Staff steer a hanging bank of monitors by a 32 mm steel tube that runs level in front of its central post, and the tube's long lower run needs support there. The tube's axis lies 46 mm ahead of the post's front face; the post is 100 mm wide with a 6 mm wall and has four M6 threads on a 64 mm square, centred on the tube. Pulls toward the user and loads up or down reach 200 N, while pushes toward the post are taken by the frame to which the tube's uprights are welded. The screens' front lies 104 mm ahead of the post and their lower edge 107 mm above the tube. The bank hangs from a spring column with little weight to spare; 300 supports are made a year.

The tube is already in place when the clamp goes on, so the clamp has to slip over it from the front. It is a block of 6061 aluminium with a slot across its back, milled in two set-ups. Aluminium keeps it near 1.4 kg; steel would weigh almost three times as much. The column has little weight to spare, so the block is only 100 x 90 mm and 84 mm deep; at 150 x 110 x 90 mm, with the same slot and screws, it would weigh 3 kg. A 200 N pull bends the 22 mm of metal ahead of the tube, over the 64 mm between the screws, with only 0.4 MPa.

The slot is 33 mm wide, half a millimetre clear on each side of the tube, and 62 mm deep, so that its end just meets the tube's front.

Four M6 x 80 screws pass above and below the tube into the post. A 200 N pull puts only 50 N on each. Their heads are sunk below the surface, away from hands and wiping cloths. Left open, the four wells above the heads would gather dirt where no cloth reaches. Each is closed with a push-in plastic plug, 11.5 mm across and flush with the front; the block's depth leaves 4 mm for it.

The block is 84 mm deep, which keeps it 20 mm behind the screens' front. Its corners are rounded to 20 mm, and the powder coat suits daily cleaning. Hands pass the rim of its front face on their way along the tube, and a sharp one could scratch them, so it is rounded to 3 mm before the block is coated.

CAD program (build123d, mm):

```python
"""Handle clamp. The origin lies on the post's front face, level with the tube's axis; x runs along the tube, y up and z toward the user."""

from collections import namedtuple
from dataclasses import dataclass, replace
from math import atan2, ceil, cos, tan
from build123d import *

UP = (0, 0, 1)
ON_BASE = (Align.CENTER, Align.CENTER, Align.MIN)
HANGING = (Align.CENTER, Align.CENTER, Align.MAX)
Thread = namedtuple("Thread", "pitch pilot clearance head counterbore key")  # ISO 261, ISO 273, ISO 4762
THREADS = {
    3: Thread(0.5, 2.5, 3.4, 5.5, 6.5, 2.5),
    4: Thread(0.7, 3.3, 4.5, 7, 8.5, 3),
    5: Thread(0.8, 4.2, 5.5, 8.5, 10.5, 4),
    6: Thread(1, 5, 6.6, 10, 11.5, 5),
    8: Thread(1.25, 6.8, 9, 13, 15, 6),
    10: Thread(1.5, 8.5, 11, 16, 18, 8),
    12: Thread(1.75, 10.2, 13.5, 18, 20, 10),
}
Post = namedtuple("Post", "across stud")
POSTS = {3: Post(5.5, 6), 5: Post(8, 8), 8: Post(13, 14)}  # hexagon standoffs, by thread


def facing(origin, up, across=None):
    return Location(Plane(origin, x_dir=across, z_dir=up))


def seats(up, points):
    return [facing(point, up) for point in points]


def grid(xs, ys, zs):
    return [(x, y, z) for x in xs for y in ys for z in zs]


def both(half, middle=0):
    return middle - half, middle + half


def oblong(u0, u1, v0, v1, r=0):
    return [(u0, v0, r), (u1, v0, r), (u1, v1, r), (u0, v1, r)]


@dataclass
class Screws:
    """Like screws. A seat is where a head bears; grip is what it clamps; post is the length of a standoff under that. All go in with threadlocker."""

    d: int
    length: float
    grip: float
    seats: list
    standard: str = "ISO4762"
    post: float = 0

    def at(self, *places):
        return replace(self, seats=[place * seat for place in places for seat in self.seats])

    @property
    def mouths(self):
        return [seat * Pos(0, 0, -self.grip - self.post) for seat in self.seats]

    @property
    def thread_depth(self):
        return ceil((POSTS[self.d].stud if self.post else self.length - self.grip) + 1.5 * THREADS[self.d].pitch)


MONITOR_SIZE = (414, 347, 70)
VESA_T = 4
CROSS_TUBE = (30, 70)
CROSS_TUBE_Y = MONITOR_SIZE[2] + VESA_T
POST_Y = CROSS_TUBE_Y + CROSS_TUBE[0]
HANDLE_D = 32
HANDLE_Y = CROSS_TUBE_Y - HANDLE_D / 2
HANDLE_CLAMP, HANDLE_CLAMP_DEPTH = oblong(*both(50), *both(45), 20), 84
HANDLE_SLOT, HANDLE_SLOT_DEPTH = oblong(*both(95), *both(HANDLE_D / 2 + 0.5)), POST_Y - HANDLE_Y + HANDLE_D / 2
HANDLE_CLAMP_SCREWS = Screws(6, 80, 74, seats(UP, grid(both(32), both(32), [74])))


def rounded_path(corners, inset=0, closed=True):
    """Start, middle and end of the rounding at each corner (u, v, radius), with the sides moved to their left by inset."""
    points, bends = [Vector(c[0], c[1]) for c in corners], []
    for k, point in enumerate(points):
        before, after = (point - points[k - 1]).normalized(), (points[(k + 1) % len(points)] - point).normalized()
        if not closed and k in (0, len(points) - 1):
            before = after = before if k else after
        turn = atan2(before.cross(after).Z, before.dot(after))
        left, hand = Vector(UP).cross(before + after).normalized(), 1 if turn > 0 else -1
        point += left * (inset / cos(turn / 2))
        r = max(corners[k][2] - hand * inset, 0) if corners[k][2] else 0
        run = r * tan(abs(turn) / 2)
        bends.append((point - before * run, point + left * (hand * r * (1 / cos(turn / 2) - 1)), point + after * run))
    return bends


def enclosed(bends, plane):
    """A sketch bounded by these arcs and the straight lines between them."""
    edges = []
    for k, (start, middle, end) in enumerate(bends):
        if (start - bends[k - 1][2]).length > 1e-6:
            edges.append(Edge.make_line(bends[k - 1][2], start))
        if (end - start).length > 1e-6:
            edges.append(Edge.make_three_point_arc(start, middle, end))
    with BuildSketch(plane) as sketch:
        add(Face(Wire(edges)))
    return sketch.sketch


def outline(corners, inset=0, plane=Plane.XY):
    """A sketch of a polygon with rounded corners, made smaller all round by inset."""
    area = sum(a[0] * b[1] - a[1] * b[0] for a, b in zip(corners, corners[1:] + corners[:1]))
    return enclosed(rounded_path(corners if area > 0 else corners[::-1], inset), plane)


def drill(screws, sink=0, depth=None):
    """Clearance holes; with sink, a counterbore or spot face that reaches so far above the seat."""
    thread = THREADS[screws.d]
    with Locations(*(seat * Pos(0, 0, 1) for seat in screws.seats)):
        Cylinder(thread.clearance / 2, (depth or screws.grip) + 2, align=HANGING, mode=Mode.SUBTRACT)
    if sink:
        with Locations(*screws.seats):
            Cylinder(thread.counterbore / 2, sink, align=ON_BASE, mode=Mode.SUBTRACT)


with BuildPart() as clamp:
    extrude(outline(HANDLE_CLAMP), HANDLE_CLAMP_DEPTH)
    fillet(clamp.faces().sort_by(Axis.Z)[-1].edges(), 3)  # hands pass this rim
    extrude(outline(HANDLE_SLOT), HANDLE_SLOT_DEPTH, mode=Mode.SUBTRACT)
    drill(HANDLE_CLAMP_SCREWS, sink=20)  # a push-in plug closes the well above each head

result = clamp.part
```
